A satellite antenna stands on a mast beside the canopy of a cargo drone. This part joins the mast to the canopy's near side wall. Positions: along the wall from the mast's axis, right positive as seen from outside; heights from the canopy's rim.

- The wall is 1.7 mm plastic and leans inward by 4° toward the top. At height 73 it is 35 mm from the mast's axis. It is flat from −43 rightward; left of that it bends inward by 45°.
- The wall has 4.5 mm holes at −38 and +8 and an 8 mm cable hole at −20, all at height 73.
- The mast is upright, 6 mm across. Its foot, from height 67 to 87, is to be held.
- The antenna's lead, 2 mm thick, comes down from above and must reach the cable hole under cover.
- Antenna and mast weigh about 55 g; a hard landing triples that.
- Rain and salt spray must drain.
- 30 a year.

A sloping back, an upright socket and a hidden cable way in one piece would need a complicated mould. For 30 a year I print it in PA12 powder, with no tool.

The pod is 95 mm long and 29 mm high, with its back cut to the wall's 4° slope. Its left 30 mm reach past the wall's bend and stand free; both screws are on the flat. A 16 mm boss holds the mast in a hole 6.3 mm wide and 20 mm deep, which leaves 0.15 mm all round for adhesive.

Two holes in the back, square to the wall, are for melted-in M4 inserts, so the screws come from inside the canopy. They are 5.6 mm wide, as the usual insert wants; 5 mm would be 0.6 mm too tight. The back is about 15 mm thick there, enough for holes 9.5 mm deep.

The lead enters through an 8 mm hole in the 6 mm roof, crosses a 65 × 32 mm hollow and leaves through the wall. The hollow is open below, so water runs out and loose powder is easily removed. But the cable hole, square to the leaning wall, falls 1 mm toward the canopy, so rain that runs down a straight lead would follow it inside. The lead therefore hangs in a loop 10 mm below the hole, still within the hollow, and the rain drips off there. Neutral-cure silicone fills the hole round the lead, so that no water stands in it or gets past. The lower ends are rounded to 12 mm.

The part in CadQuery (millimetres):

```python
"""Near antenna pod."""

from math import cos, radians, sin, tan
import cadquery as cq

DOWN = (0, 0, -1)
RIGHT = (1, 0, 0)
CANOPY_HALF = 155
CANOPY_DRAFT = 4
POD_X, POD_L, POD_Y, POD_TOP, POD_H, POD_ROOF = -146, 95, 205, 87, 29, 6
POD_SCREWS, POD_CABLE, POD_SCREW_Z = (-158, -112), -140, 73
MAST_X = -120
MAST_Y = 185
MAST_D = 6
MAST_FOOT = 20


def rod(d, start, way, length):
    return cq.Workplane(cq.Plane(start, RIGHT, way)).circle(d / 2).extrude(length)


def canopy_y(z):
    """The canopy's half width at that height above its rim."""
    return CANOPY_HALF - z * tan(radians(CANOPY_DRAFT))


def canopy_out(side):
    return (0, side * cos(radians(CANOPY_DRAFT)), sin(radians(CANOPY_DRAFT)))


def make_antenna_pod(side):
    """Origin on its top face, on the mast's axis."""
    lift = lambda x, z: (x - MAST_X, canopy_y(z) - MAST_Y, z - POD_TOP)
    back = [lift(0, z)[1:] for z in (POD_TOP - POD_H, POD_TOP)]
    pod = (
        cq.Workplane("YZ", origin=(POD_X - POD_L / 2 - MAST_X, 0, 0))
        .polyline([*back, (POD_Y - MAST_Y, 0), (POD_Y - MAST_Y - 3, -POD_H)])
        .close()
        .extrude(POD_L)
        .edges("|Y")
        .edges("<Z")
        .fillet(12)
        .faces(">Y")
        .edges()
        .fillet(2)
    )
    cavity = (
        cq.Workplane("XY", origin=(POD_X - MAST_X, -4, -POD_ROOF))
        .rect(POD_L - 30, 32)
        .extrude(-POD_H)
        .edges("|Z")
        .fillet(5)
    )
    pod = (
        pod.cut(cavity)
        .union(rod(16, (0, 0, 0), DOWN, MAST_FOOT + 3))
        .cut(rod(MAST_D + 0.3, (0, 0, 0), DOWN, MAST_FOOT))
        .cut(rod(8, (POD_CABLE - MAST_X - 16, 0, 0), DOWN, POD_ROOF))
    )
    for x in POD_SCREWS:
        pod = pod.cut(rod(5.6, lift(x, POD_SCREW_Z), canopy_out(1), 9.5))  # for melted-in M4 inserts
    pod = pod.cut(rod(8, lift(POD_CABLE, POD_SCREW_Z), canopy_out(1), 18))  # filled with silicone round the lead, which loops below it
    if side < 0:
        pod = pod.mirror("XZ")
    return pod


result = make_antenna_pod(-1)
```
